Four corner posts frame a robot's cabinet, and we'd like one part for all four corners. Datum: the middle of the post's axis. A floor sheet and a top sheet, 802 mm apart, each have a 6.6 mm hole on the axis. On one outer side, 10 mm from the axis, lies an aluminium panel with 4.5 mm holes at heights 0, ±95, ±260 and ±350 mm. On the neighbouring outer side, also at 10 mm, a plastic cover has 4.5 mm holes at ±130 and ±310 mm. All of them are in line with the axis. A lock case leaves 10.5 mm from the axis on the side opposite the cover. Cables climb the cabinet along the two inner sides and need somewhere to clip. Each post carries up to 200 N; the panels take the racking. 600 a year.

Panels at 10 mm on two sides and a lock at 10.5 mm on a third point to a 20 mm square section. An extruded 6063-T6 bar brings its details along for free, so the shop only saws it to 802 mm, drills the eleven side holes 3.3 mm and taps it in a jig.

A 5 mm port down the middle is ready for M6 threads, 16 mm deep, at both ends. The two outer faces stay plain and take the M4 threads, seven for the panel and four for the cover. Both inner faces have a slot with a 6 mm mouth that widens to 11 mm behind, for cable clips.

The holes lie symmetrically about mid-height, so one part turned over fits every corner. Strength doesn't decide the size: about 290 mm² of metal remains, and 200 N makes 0.7 MPa. The neighbours do.

CAD program (CadQuery, mm):

```python
"""Upright. The front left one; the others are turned over."""

import cadquery as cq

TIE_DEPTH = {6: 16, 8: 20}  # of the threads in the ends of bars
UPRIGHT = 20
CAB_FLOOR_Z = 370
TOP_PLATE_Z = 1172
UPRIGHT_L = TOP_PLATE_Z - CAB_FLOOR_Z
FRAME_STEPS, SIDE_STEPS = (-350, -260, -95, 0, 95, 260, 350), (-310, -130, 130, 310)


def upright_section():
    """20 x 20 with a screw port; the two inner faces have slots for cable clips."""
    h = UPRIGHT / 2
    slot = [(h, -3), (h - 2, -3), (h - 2, -5.5), (h - 3.5, -5.5), (h - 5.5, -3), (h - 5.5, 3), (h - 3.5, 5.5), (h - 2, 5.5), (h - 2, 3), (h, 3)]
    return [(-h, -h), (h, -h), *slot, (h, h), *[(-y, x) for x, y in slot], (-h, h)]


upright = (
    cq.Workplane("XY")
    .circle(2.5)
    .polyline(upright_section())
    .close()
    .extrude(UPRIGHT_L / 2, both=True)
)

top_thread = cq.Workplane("XY", origin=(0, 0, UPRIGHT_L / 2)).circle(3).extrude(-TIE_DEPTH[6])
bottom_thread = cq.Workplane("XY", origin=(0, 0, -UPRIGHT_L / 2)).circle(3).extrude(TIE_DEPTH[6])
upright = upright.cut(top_thread).cut(bottom_thread)

frame_holes = (
    cq.Workplane("XZ", origin=(0, -UPRIGHT / 2, 0))
    .pushPoints([(0, z) for z in FRAME_STEPS])
    .circle(2)
    .extrude(-UPRIGHT / 2)
)
side_holes = (
    cq.Workplane("YZ", origin=(-UPRIGHT / 2, 0, 0))
    .pushPoints([(0, z) for z in SIDE_STEPS])
    .circle(2)
    .extrude(UPRIGHT / 2)
)
upright = upright.cut(frame_holes).cut(side_holes)

result = upright
```
